Moving valve of a compressed air regulator: up to 20 bar below the seat, outlet pressure above, 0–80 °C. Supply pressure must hardly push it either way.

Datum: seat lip, valve shut, up positive.
- Lip: 14 bore, 15.2 outside. It closes on a bonded rubber ring, 17 × 8 × 1.5, pressed in 0.2.
- Opens 3 downward. Chamber 21 bore down to −6; sleeve 18.3 bore at its top, −8, narrowing to 18 at −18.
- Balance cup: bore 14.56 at −22, narrowing to 14.4 at its floor, −31. Sealed by an O-ring, 11.5 × 1.5.
- Return spring: 7.6 outside, stands on the cup's floor, top at −8; 35 N shut.
- Stem: 6 shoulder at 0, then a 4.02 end down to −7.5, with a passage that brings outlet pressure to the cup.
- Air must pass between sleeve and poppet with at least 105 mm² free at full stroke.

8,000 a year.

To cancel the supply's push, the lower end is a piston about as wide as the seat: 14.2 mm, sliding in the 14.4 mm cup. It is turned from free-cutting brass, with piston and bores in one set-up so that they run true.

The O-ring groove is 11.9 mm across, which squeezes the ring about 13%. That is enough to seal with little drag against a 35 N spring. Above the piston a waist of 11.2 mm leaves π·(9²−5.6²) = 156 mm² inside the sleeve. At full stroke the gap between the head's sloped underside and the sleeve's top is about 116 mm².

The 17 mm head backs the whole rubber ring, and an 8 mm boss centres it. From below, an 8 mm bore takes the spring up to its seat at −8 and carries outlet pressure. A reamed 4 mm hole holds the stem by a 0.02 mm press fit.

The poppet ends at −27.3, so at full stroke it is still 0.7 mm off the cup's floor.

CAD program (CadQuery, mm):

```python
"""Poppet."""

import cadquery as cq

FACE_Z = -1.3
POPPET = [(6.7, -27.3), (7.1, -26.6), (7.1, -3.9), (8.5, -2.6), (8.5, FACE_Z), (4, FACE_Z), (4, 0)]  # its piston is as wide as the seat's lip
POPPET_GROOVES = [(5.95, -25.6, -23.6), (5.6, -20, -3.9)]  # O-ring, waist for the air
POPPET_BORE = [(8, 19.3), (4, 28.5)]  # diameter, depth from the low end

piece = (
    cq.Workplane("XZ")
    .polyline([(0, POPPET[0][1]), *POPPET, (0, POPPET[-1][1])])
    .close()
    .revolve(360, (0, 0), (0, 1))
)

for r, z0, z1 in POPPET_GROOVES:
    groove = cq.Workplane("XY", origin=(0, 0, z0)).circle(20).circle(r).extrude(z1 - z0)
    piece = piece.cut(groove)

for d, depth in POPPET_BORE:
    bore = cq.Workplane("XY", origin=(0, 0, POPPET[0][1])).circle(d / 2).extrude(depth)
    piece = piece.cut(bore)

result = piece
```
